- Job: isolates one mounting tab of a steering servo from the car's vibration, and stays on the tab when the screws are out.
- Datum: midway between the two screw axes, at mid-thickness of the tab. x runs across the servo, y outwards, z up.
- Tab: aluminium, 2.2 mm thick, 20 mm wide, ending at y = 2.8 with 2 mm corners. The servo's end wall is at y = -4.3.
- Holes in the tab: 4.5 mm, at x = ±5, y = 0. Each is open to the tab's end through a 3 mm slot.
- A rib 2.2 mm wide runs under the tab at x = 0. It is 1.4 mm high at the wall and fades out at y = 1.7.
- Two M3 screws pass through the holes into the car's posts.
- Load: 164 N sideways at worst, 82 N a screw. The horn's pull of 147 N acts 12.4 mm above the datum, so it also tilts the tab.
- Mud, fuel and oil; air up to 45 °C. The motor heats the tab further: the servo cuts back its current from 70 °C and stops it at 85 °C, so the tab may come near 85 °C.
- 6,000 a year.

The insert must grip the tab on both faces and line both holes. One piece is easier to fit and harder to lose than two grommets. TPU is tough enough to be pushed through the 3 mm slots and spring out in the 4.5 mm holes, and 6,000 a year suits a small injection mould.

Pads 1.5 mm thick lie above and below the tab, 5.2 mm overall. They are split by a 2.6 mm gap, which clears the rib, and stand 0.1 mm past it, though firm screws may close that gap. The link between the two halves is a 0.6 mm web on top, where there is no rib.

The screw holes are 3.1 mm, which leaves 0.7 mm of TPU round each screw. If the clamped pads carried nothing, 82 N would press it with 82 / (3.1 x 2.2) = 12 MPa, so the grip needs a test, with the tab at 85 °C, where TPU is softer.

The mould parts through both hole axes, and two side pins form the holes.

The part in CadQuery (millimetres):

```python
"""Tab insert. Two grommets linked by a web. The origin lies midway between the holes, in the middle of the tab's thickness."""

import cadquery as cq

WIDTH = 20
LENGTH = 40
TAB_T = 2.2
TAB_R = 2
SLOT_W = 3
TAB_SPAN, MOUNT_L, MOUNT_W, MOUNT_D = 54.2, 48.6, 10, 4.5
PAD_T, PAD_GAP, PAD_EDGE, PAD_R = 1.5, 2.6, 0.4, 0.6  # the insert's pads above and below the tab
PAD_RIB_R, INSERT_HOLE, INSERT_PLAY = 1.6, 3.1, 0.05
WEB_T = 0.6  # the web that links the upper pads, thick enough to fill in the mould


def mount_slots():
    """Holes of the tab, and the slots that open them to its end, filled through the tab's thickness."""
    depth = (TAB_SPAN - MOUNT_L) / 2
    holes = cq.Workplane("XY").rarray(MOUNT_W, 1, 2, 1).circle(MOUNT_D / 2).extrude(TAB_T / 2, both=True)
    slots = (
        cq.Workplane("XY")
        .pushPoints([(-MOUNT_W / 2, depth / 2), (MOUNT_W / 2, depth / 2)])
        .rect(SLOT_W, depth)
        .extrude(TAB_T / 2, both=True)
    )
    return holes.union(slots)


near, far = LENGTH / 2 - MOUNT_L / 2 + INSERT_PLAY, (TAB_SPAN - MOUNT_L) / 2

pad = (
    cq.Workplane("XY", origin=(PAD_GAP / 2, near, TAB_T / 2))
    .rect((WIDTH - PAD_GAP) / 2, far - near, centered=False)
    .extrude(PAD_T)
)
for corner, r in ((">X and >Y", TAB_R), (">X and <Y", PAD_R), ("<X and >Y", PAD_R), ("<X and <Y", PAD_RIB_R)):
    pad = pad.edges("|Z and " + corner).fillet(r)
pad = pad.faces(">Z").edges().fillet(PAD_EDGE)

web = cq.Workplane("XY", origin=(0, 0, TAB_T / 2)).box(
    PAD_GAP + 2 * PAD_R, 2 * (far - PAD_R), WEB_T, centered=(True, True, False)
)
holes = cq.Workplane("XY").rarray(MOUNT_W, 1, 2, 1).circle(INSERT_HOLE / 2).extrude(TAB_T + PAD_T, both=True)

result = (
    pad.mirror("XY", union=True)
    .mirror("YZ", union=True)
    .union(mount_slots())
    .union(web)
    .cut(holes)
)
```
